Gears, a belt and sensors run on top of the film carriage of a wrapping robot. They need a lid that comes off only with a tool.

- The top plate is 210 x 261, and the lid stands on it. Datum: the plate's top face and its front left corner, with the mast in front.
- Screw heads on the gears reach 75 up. Leads cross above them, up to 92.
- Three tabs with M5 threads stand inside the edges, 13 up: two at the rear, 70 and 130 from the left, and one at the right, 30 from the front.
- A photo eye is mounted outside on the right, 180 from the front and 60 up, by two M3 screws 24 apart, one above the other. Its lead goes inside.
- Fingers must not reach the gears from above or the sides.
- 200 a year.

The lid is a five-sided box folded from one sheet: a top and four flanges, open below. DC01 of 1.5 mm folds cleanly and takes a smooth powder coat. At 200 a year, laser and press brake make it without a tool of its own. The corners meet closely and are welded.

It is 106 high. Under the 1.5 mm top, that leaves about 12 over the leads and 30 over the gears' screws. The flanges reach down to the plate, so no gap is left at the sides for fingers.

Three 5.5 holes match the tabs. All the screws are at the rear and right, where a driver reaches them; the side toward the mast needs none.

The sheet is too thin to tap for the photo eye, so two holes take pressed-in M3 nuts, with an 8 mm hole between them for the lead. The eye then comes off with the lid.

The model, in build123d:

```python
"""Carriage cover. x runs to the rear, y to the right, z up. The origin is the robot's: the plate's front left corner, on its top face, lies at (150, -85, 1052)."""

from math import radians, sqrt, tan
from build123d import *

UP = (0, 0, 1)
REAR = (1, 0, 0)
RIGHT = (0, 1, 0)
SIDES = (-1, 1)
CUT = Mode.SUBTRACT
CLEAR = {3: 3.4, 4: 4.5, 5: 5.5, 6: 6.6, 8: 9, 10: 11, 12: 13}  # ISO 273 clearance holes
CLINCH = {3: (4.2, 6.3, 1.5), 4: (5.4, 7.9, 2), 5: (6.4, 8.7, 2), 6: (8.7, 11, 4)}  # self-clinching nuts: hole, body, height
THIN = 1.5
CAR_X = (150, 360)
CAR_Y = (-85, 176)
CAR_Z = (506, 1046)
CAR_T = 6
CAR_TOP = 1158
Z_PLATE = CAR_Z[1] + CAR_T
EYE_AT, COVER_TAB_X, COVER_TAB_Y = (330, 1112), 180, (-15, 45)


def at(point, z=UP, x=None):
    """The place of a piece whose own z runs along z."""
    return Location(Plane(origin=point, z_dir=z, x_dir=x))


TAB_HOLE = 13


def holes(d, way, centres, length=24):
    """Through holes; a tapped one has its thread's diameter."""
    with Locations(*[at(centre, way) for centre in centres]):
        Cylinder(d / 2, length, mode=CUT)


def folded(t, r, inside, facets, reliefs=(), relief_r=3):
    """Folded sheet from its outer facets, each (the facet it is folded from, corners). The metal lies toward `inside` of the first. Other edges that meet are seams; reliefs are corners where folds meet."""
    rings = [[Vector(c) for c in corners] for _, corners in facets]
    sides = lambda ring: list(zip(ring, ring[1:] + ring[:1]))
    normal = lambda ring: sum((a.cross(b) for a, b in sides(ring)), Vector()).normalized()
    shares = lambda ring, a, b: any((p - a).length + (q - b).length < 0.01 for p, q in sides(ring))
    for ring, (parent, _) in zip(rings, facets):
        if normal(ring).dot(Vector(inside) - ring[0]) > 0 if parent is None else any(shares(rings[parent], a, b) for a, b in sides(ring)):
            ring.reverse()
    normals, trimmed, folds, solids = [normal(ring) for ring in rings], [], [], []
    for i, (ring, n) in enumerate(zip(rings, normals)):
        lines = []
        for k, (a, b) in enumerate(sides(ring)):
            along, back = (b - a).normalized(), 0
            for j in [j for j, other in enumerate(rings) if shares(other, b, a)]:
                half, convex = tan(radians(n.get_angle(normals[j])) / 2), n.cross(normals[j]).dot(along) > 0
                back = (r + t * convex) * half if i == facets[j][0] or j == facets[i][0] else t * convex * half + 0.25
                if j == facets[i][0]:
                    folds.append((i, k, j, next(m for m, (p, _) in enumerate(sides(rings[j])) if (p - b).length < 0.01), along, convex))
            lines.append((a + n.cross(along) * back, along))
        trimmed.append([p + u * ((q - p).cross(v).dot(n) / u.cross(v).dot(n)) for (p, u), (q, v) in zip(lines[-1:] + lines, lines)])
        solids.append(Solid.extrude(Face(Wire.make_polygon(trimmed[-1])), -n * t))
        for corner in reliefs:
            solids[-1] = solids[-1].cut(Solid.make_cylinder(relief_r, 4 * t, Plane(Vector(corner) - n * 2 * t, z_dir=n))).solid()
    for i, k, j, m, along, convex in folds:
        (a, b), (c, d) = sides(trimmed[i])[k], sides(trimmed[j])[m]
        start, end = max(a.dot(along), d.dot(along)), min(b.dot(along), c.dot(along))
        for corner in map(Vector, reliefs):
            aside, place = (corner - a).cross(along).length, corner.dot(along)
            if aside < relief_r:
                clear = sqrt(relief_r ** 2 - aside ** 2)
                start, end = (max(start, place + clear), end) if place < (start + end) / 2 else (start, min(end, place - clear))
        centre = a + along * (start - a.dot(along)) + normals[i] * (-r - t if convex else r)
        ways = [w * (1 if convex else -1) for w in (normals[i], (normals[i] + normals[j]).normalized(), normals[j])]
        inner, outer = ([centre + w * radius for w in ways] for radius in (r, r + t))
        rim = [Edge.make_three_point_arc(*inner), Edge.make_line(inner[2], outer[2]), Edge.make_three_point_arc(*outer[::-1]), Edge.make_line(outer[0], inner[0])]
        solids.append(Solid.extrude(Face(Wire(rim)), along * (end - start)))
    add(solids[0].fuse(*solids[1:]).clean())


def pan(t, corners, depth, open_sides=()):
    """A face with flanges folded from its edges by the vector `depth`; the corners are welded."""
    corners, depth = [Vector(c) for c in corners], Vector(depth)
    flanges = [(0, [a, b, b + depth, a + depth]) for k, (a, b) in enumerate(zip(corners, corners[1:] + corners[:1])) if k not in open_sides]
    folded(t, t, corners[0] + depth, [(None, corners), *flanges])


(x0, x1), (y0, y1) = CAR_X, CAR_Y
with BuildPart() as cover:
    pan(THIN, [(x0, y0, CAR_TOP), (x1, y0, CAR_TOP), (x1, y1, CAR_TOP), (x0, y1, CAR_TOP)], (0, 0, Z_PLATE - CAR_TOP))
    holes(CLEAR[5], REAR, [(x1, y, Z_PLATE + TAB_HOLE) for y in COVER_TAB_Y], 10)
    holes(CLEAR[5], RIGHT, [(COVER_TAB_X, y1, Z_PLATE + TAB_HOLE)], 10)
    holes(CLINCH[3][0], RIGHT, [(EYE_AT[0], y1, EYE_AT[1] + s * 12) for s in SIDES], 10)
    holes(8, RIGHT, [(EYE_AT[0], y1, EYE_AT[1])], 10)

result = cover.part
```
